Each side of our toy robot's head ends in a round ear boss, split through its middle by the seam between the front and rear shells. I need the black button that fills it; 400,000 a year.

Take z outward along the ear's axis, from the button's inner end. The closed shells leave a round pocket from z -0.1 to z 1.3, which narrows outward from 20.6 to 18.3 mm in diameter. Outside it is a hole 15.6 mm in diameter, which opens at the boss's face at z 3.2. A flat rib closes the pocket from inside. The shells close round the button from front and rear.

It should stand proud of the boss by no more than 3 mm and look like a finished cap. It doesn't move and carries nothing, but a child will pick at it: it must stay in at a pull of 90 N.

A flange does the holding, so no glue or screw is needed: it is 18 mm across and 1.2 mm thick, trapped in the 1.4 mm pocket. A 90 N pull would have to shear it round the 15.4 mm body, some 58 mm² of plastic, at about 1.6 MPa. ABS takes that easily.

The body has 0.1 mm of clearance all round in its hole. Its rim stands 0.7 mm above the boss, with a bevelled edge that gives a fingernail little to catch. A shallow dome rises to 1.8 mm.

I mould it in black ABS and hollow it from behind. That keeps the crown and side near 1.3 to 1.65 mm thick, so the visible face doesn't sink. All its steps face along the axis, so a plain two-part mould releases it without slides.

The part in build123d (millimetres):

```python
"""Ear cap. A domed button with a flange; z points out of the head."""

from build123d import *

EAR_X = 26.2
EAR_CAP_D, EAR_CAP_DOME, EAR_FLANGE_D, EAR_FLANGE_X = 15.4, 1.8, 18, 23

r, side = EAR_CAP_D / 2, EAR_X - EAR_FLANGE_X
with BuildPart() as cap:
    with BuildSketch(Plane.XZ):
        with BuildLine():
            Polyline((0, side + EAR_CAP_DOME - 1.3), (r - 1.5, side - 0.8), (r - 1.4, 0), (EAR_FLANGE_D / 2, 0), (EAR_FLANGE_D / 2, 1.2),
                     (r, 1.2), (r, side + 0.2), (r - 0.5, side + 0.7), (r - 1.6, side + 0.7))
            TangentArc((0, side + EAR_CAP_DOME), (r - 1.6, side + 0.7), tangent=(1, 0))
            Line((0, side + EAR_CAP_DOME), (0, side + EAR_CAP_DOME - 1.3))
        make_face()
    revolve(axis=Axis.Z)

result = cap.part
```
